Design the leg of a 110 g two-legged walking toy: a crank turns one point of it in a circle while a fixed shoulder pin guides its upper end, and it carries two feet; 40,000 a year. Taking the crank pin as datum, the pin is 4 mm across, the shoulder pin is 3 mm across and travels between 32 and 44 mm above it, and both pins leave 2.5 mm between seat and head; the floor is 52 mm below, and each foot is a 2 mm thick crossbar whose top is 6 mm above the floor, with a tenon 5.1 mm high centred 11 mm above the floor, the two feet 55 mm apart. The toy's whole weight acts 20 mm to the inner side of the leg, and a stalled motor pushes the crank pin with up to 7 N while a foot is held.

An upside-down T puts wood only where pins and feet need it, and a laser cuts it whole from 2 mm plywood. That thickness leaves 0.5 mm of side play between seat and head.

The stem is 11 mm wide. The crank hole is 4.2 mm, and the slot is 3.2 mm wide and runs from 26 to 47.5 mm, so the shoulder pin stops 2 mm short of the nearer end. The top edge has a notch 2 mm wide and 5.5 mm deep.

Sideways, the weakest section is at the crank hole: 1.1 N × 20 mm = 22 N mm on 4.5 mm³ gives 5 MPa. In the leg's own plane, it is the 3.9 mm of wood on each side of the slot. A stall puts about 3.6 N on the shoulder pin at 44 mm; if one side takes it all, 3.6 × 16.4 = 59 N mm on 5.1 mm³ gives 12 MPa. Plywood bears either.

The beam is 63 by 10 mm and rests on the feet. Its mortises, 2.2 by 5 mm, keep 2.9 mm of wood at the ends.

The part in build123d (millimetres):

```python
"""Leg. An upside-down T that turns on the crank screw's step and slides on the shoulder screw's."""

from build123d import *

PLY = 2
MORTISE_W = PLY + 0.2
CRANK_STEP_D = 4
SHOULDER_STEP_D = 3
STEP_PLAY = 0.2  # of the screws' steps in hole and slot
LEG_W, LEG_TOP, LEG_R = 11, 55, 2
SLOT_W, SLOT_BOTTOM, SLOT_TOP = SHOULDER_STEP_D + STEP_PLAY, 26, 47.5
NOTCH_DEPTH = 5.5
BEAM_L, BEAM_H, BEAM_TOP, BEAM_R = 63, 10, -36, 1.5
BEAM_BOTTOM = BEAM_TOP - BEAM_H
FOOT_X, FOOT_TENON_W = 27.5, 5
FROM_BOTTOM, FROM_TOP = (Align.CENTER, Align.MIN), (Align.CENTER, Align.MAX)

with BuildPart() as leg:
    with BuildSketch():
        with Locations((0, BEAM_BOTTOM)):
            RectangleRounded(BEAM_L, BEAM_H, BEAM_R, align=FROM_BOTTOM)
            RectangleRounded(LEG_W, LEG_TOP - BEAM_BOTTOM, LEG_R, align=FROM_BOTTOM)
        Circle((CRANK_STEP_D + STEP_PLAY) / 2, mode=Mode.SUBTRACT)
        with Locations((0, (SLOT_BOTTOM + SLOT_TOP) / 2)):
            SlotOverall(SLOT_TOP - SLOT_BOTTOM, SLOT_W, rotation=90, mode=Mode.SUBTRACT)
        with Locations((0, LEG_TOP)):
            Rectangle(PLY, NOTCH_DEPTH, align=FROM_TOP, mode=Mode.SUBTRACT)
        with Locations((0, BEAM_BOTTOM + BEAM_H / 2)), GridLocations(2 * FOOT_X, 0, 2, 1):
            Rectangle(MORTISE_W, FOOT_TENON_W, mode=Mode.SUBTRACT)
    extrude(amount=PLY)

result = leg.part
```
